We need the body of the valve that lets titrant out of a burette's pump and holds it back between doses. Measure from its inner end face, z = 0.

It screws into an M10 x 1 port, threaded from z 1 to the mouth at z 10 and plain, 9 mm, below that. A seat's spigot, 5.9 across, enters the body by 2.5; the seat's flange, 8.8 across and 1.5 thick, is clamped between your inner end face and the port's floor. On it closes a 4 mm ball, centre at z 3.6, contact circle 2.8 across. The spring behind the ball is 3.2 outside, 10.4 free, 0.19 N/mm; the valve should open at about 0.3 bar.

At the far end a 4 mm tube goes in, and a union nut presses a ferrule on your end face at z 40. The nut's M12 x 1 thread lies at z 27 to 37, with an 11 mm bore beyond.

Flow is up to 1.7 ml/s at 1 bar, 5 bar when stalled. Dilute acid, alkali, ethanol; steam at 121 °C. 2,000 a year.

The liquid and the steam call for a fluoropolymer, and ETFE can be injection moulded with its threads. The mould parts along the axis, and a core pin comes in from each end.

The inner pin forms a 5.8 mm chamber that grips the seat's spigot by 0.1 mm. Three ribs, 0.9 mm thick, guide the ball and leave room for flow around it. Further in they step towards the axis, which stops the ball after 1.2 mm of lift. The chamber ends at z 14.5. That compresses the spring by 1 mm, so 0.19 N acts on a 2.8 mm circle: 0.3 bar.

The outer pin forms the tube's socket. Only a land 1.5 mm long, 3.9 mm across, is tight; a cone behind it catches a thin tube. The last 5 mm is a hexagon 9 mm across flats, small enough to pass inside the union nut, so a spanner reaches it before the nut goes on.

The part in FreeCAD (millimetres):

```python
"""Outlet valve."""

import FreeCAD as App
import Part
from FreeCAD import Vector
from math import cos, pi, radians, sin, sqrt, tan

TIGHT = 0.1
VALVE_D = 10
POCKET = 11.5
POCKET_THREAD = 9
NOSE_D = 8.8
HEX = 9
BALL_D, CHAMBER_D, LIFT = 4, 5.8, 1.2
SEAT_H, SEAT_IN, SEAT_BORE, SEAT_CONE = 1.5, 2.5, 2.5, 0.5
SPRING_D = 3.2
SPRING_FLOOR = 14.5
OUTLET_L = 40
OUTLET_THREAD = (25, 35)
NUT_D = 12
OUTLET_SOCKET = 18
GRIP_L, WEDGE_L = 1.5, 2.5  # the tube's socket grips on a short land, and ends in a cone
TUBE_D = 4


def outline(points):
    """A polygon of (x, z) points, upright in the XZ plane."""
    corners = [Vector(x, 0, z) for x, z in points]
    return Part.Face(Part.makePolygon(corners + corners[:1]))


def revolved(profile):
    """A profile of (radius, height) turned about z."""
    return outline(profile).revolve(Vector(0, 0, 0), Vector(0, 0, 1), 360)


def rod(d, start, end, draft=0.0):
    """An upright round; with draft it narrows from start to end."""
    r = d / 2
    return revolved([(0, start), (r, start), (r - abs(end - start) * tan(radians(draft)), end), (0, end)])


def spanner_hex(start, end, size=HEX):
    wires = []
    for z in (start, end):
        r = (size / 2 - (z - start) * tan(radians(0.6))) / cos(pi / 6)
        corners = [Vector(r * cos(i * pi / 3), r * sin(i * pi / 3), z) for i in range(6)]
        wires.append(Part.makePolygon(corners + corners[:1]))
    return Part.makeLoft(wires, True, True)


def tube_socket(d, floor, mouth):
    """The land takes the tube's end with about 20 N; a tube at its least size goes on until it wedges in the cone."""
    r = (d - TIGHT) / 2
    return revolved([(0, floor - WEDGE_L), (r - 0.2, floor - WEDGE_L), (r, floor), (r, floor + GRIP_L), (r + 0.1, floor + GRIP_L + 0.6), (r + 0.25, mouth), (0, mouth)])


def ball_ribs(profile):
    rib = outline(profile).translated(Vector(0, -0.45, 0)).extrude(Vector(0, 2 * 0.45, 0))
    return [rib.rotated(Vector(0, 0, 0), Vector(0, 0, 1), angle) for angle in (0, 120, 240)]


OUTLET_BALL = SEAT_IN + BALL_D / sqrt(2) - SEAT_BORE / 2 - SEAT_CONE
OUTLET_NOSE = POCKET - POCKET_THREAD - SEAT_H + 0.5


def sprung_valve(tail, length):
    """A cartridge: the seat is pressed into its nose, and three ribs guide the ball and end its lift. A hexagon follows the tail's profile."""
    guide, start, end = SPRING_D / 2 + 0.15, SEAT_IN + 0.2, tail[-1][1]
    stop = OUTLET_BALL + LIFT + sqrt((BALL_D / 2) ** 2 - guide ** 2)
    valve = revolved([(0, 0), (NOSE_D / 2, 0), (NOSE_D / 2, OUTLET_NOSE), (VALVE_D / 2, OUTLET_NOSE), *tail, (0, end)])
    valve = valve.fuse(spanner_hex(end, length)).removeSplitter()
    valve = valve.cut([rod(CHAMBER_D, 0, start), rod(CHAMBER_D, start, SPRING_FLOOR, draft=0.6), rod(2.4, SPRING_FLOOR, OUTLET_SOCKET)])
    valve = valve.fuse(ball_ribs([(BALL_D / 2 + 0.2, start), (3.5, start), (3.5, SPRING_FLOOR), (guide - 0.05, SPRING_FLOOR), (guide, stop), (BALL_D / 2 + 0.15, stop)])).removeSplitter()
    return valve.cut(tube_socket(TUBE_D, OUTLET_SOCKET, length)).removeSplitter()


start, end = OUTLET_THREAD

result = sprung_valve([(VALVE_D / 2, start - 3), (NUT_D / 2, start - 2), (NUT_D / 2, end)], OUTLET_L)
Part.show(result)
```
